Design the fork that carries a robot's shin on its ankle servo. The servo lies on the foot and the fork rolls sideways over it. Keep the shin low.

Datum: the servo's shaft axis, which runs fore and aft, in the joint's mid-plane; x outboard, z up.

- To the rear, the horn's face is at 27 mm: four pilot holes for 2.2 mm screws on a 17 mm circle, M3 screw in the centre.
- To the front, a bearing of 8 mm outside diameter spans 26.1 to 30.1 mm.
- The servo's holder reaches from x -18.5 to 38.5 and from z -13.9 to 10.5. Its front wall, 25.3 mm ahead, is 11.5 high between x -12.5 and 32.5.
- On top, the shin bolts to a ring of holes on a 17 mm circle.

Walking needs 12 degrees of lean outboard and 33 inboard. Stall torque is 1.47 N m. Yearly: 1,200.

A web high enough to clear the holder all round would have to pass its outer corner, 41 mm away. Walking never takes the fork there, so I set the back of the web at 28 mm.

Inboard, the holder's nearer corner is 23.1 mm from the axis. The web's inner face is at 26.5 mm, which leaves 3.4 mm for nuts and screw ends, so the fork can swing the full 90 degrees. Outboard it reaches 40 degrees, where the web's edge is 0.8 mm above the front wall.

The piece is a 25 mm strap of 1.5 mm 5052 aluminium, laser cut and bent twice, 54 mm between the arms. The rear arm is screwed flat to the horn. The bearing's seat is reamed to 8.03 mm after bending, so the bearing can slide and doesn't pull the arms together.

The part in build123d (millimetres):

```python
"""Short U."""

from functools import cache
from math import cos, radians
from build123d import *

T = 1.5
BEND_R = 1.5  # inside, the least that 5052 takes
STRAP_W = 25
RING_R, RING_BORE = 8.5, 8
FORK_HOLE = 2.4
SMALL_HOLE = 2.7
M3_HOLE = 3.2
RING_DIAGONAL = RING_R * cos(radians(45))
CROSS = [(RING_R, 0), (0, RING_R), (-RING_R, 0), (0, -RING_R)]
DIAGONALS = [(i * RING_DIAGONAL, j * RING_DIAGONAL) for i in (1, -1) for j in (1, -1)]
BEARING_D = 8
SEAT_D = BEARING_D + 0.03  # reamed, for a sliding fit: the horn locates the fork, and the bearing floats in its arm
U_SPAN = 57
U_IN = U_SPAN / 2 - T
SHORT_U = 28
SIDE_HOLE_X = 6
WEB_HOLE_Y = 17
WEB_SIDE_Y = 18
SHORT_ARM_HOLES = [(0, 15.5), (0, 22), (SIDE_HOLE_X, 18), (-SIDE_HOLE_X, 18)]


def sized(points, d, u=0, v=0):
    return [(u + a, v + b, d) for a, b in points]


def ring(u=0, v=0, bore=RING_BORE, cross=SMALL_HOLE, diagonal=M3_HOLE):
    return [(u, v, bore), *sized(CROSS, cross, u, v), *sized(DIAGONALS, diagonal, u, v)]


def both_ways(holes):
    return [(u, j * v, d) for j in (1, -1) for u, v, d in holes]


WEB_SIDES = sized([(SIDE_HOLE_X, WEB_SIDE_Y), (-SIDE_HOLE_X, WEB_SIDE_Y)], SMALL_HOLE)
SHORT_WEB = ring() + both_ways([(0, WEB_HOLE_Y, M3_HOLE), *WEB_SIDES])
FORK_RING = ring(bore=SEAT_D, cross=FORK_HOLE)
SHORT_ARM = FORK_RING + sized(SHORT_ARM_HOLES, SMALL_HOLE)


def circles(holes, plane=Plane.XY):
    with BuildSketch(plane) as sketch:
        for u, v, d in holes:
            with Locations((u, v)):
                Circle(d / 2)
    return sketch.sketch


def u_bracket(reach, arm_holes, web_holes):
    with BuildPart() as bracket:
        with BuildSketch(Plane.YZ):
            with Locations((0, reach)):
                Rectangle(U_SPAN, reach + STRAP_W, align=(Align.CENTER, Align.MAX))
            fillet(vertices().group_by(Axis.Y)[-1], BEND_R + T)
        extrude(amount=STRAP_W / 2, both=True)
        with BuildSketch(Plane.YZ):
            with Locations((0, reach - T)):
                Rectangle(2 * U_IN, reach + STRAP_W, align=(Align.CENTER, Align.MAX))
            fillet(vertices().group_by(Axis.Y)[-1], BEND_R)
        extrude(amount=STRAP_W, both=True, mode=Mode.SUBTRACT)
        with BuildSketch(Plane.XZ):  # round ends
            Circle(STRAP_W / 2)
            Rectangle(STRAP_W, reach, align=(Align.CENTER, Align.MIN))
        extrude(amount=U_SPAN, both=True, mode=Mode.INTERSECT)
        extrude(circles(arm_holes, Plane.XZ), U_SPAN, both=True, mode=Mode.SUBTRACT)
        extrude(circles(web_holes, Plane.XY.offset(reach)), -T, mode=Mode.SUBTRACT)
    return bracket.part


@cache
def make_short_u():
    return u_bracket(SHORT_U, SHORT_ARM, SHORT_WEB)


result = make_short_u()
```
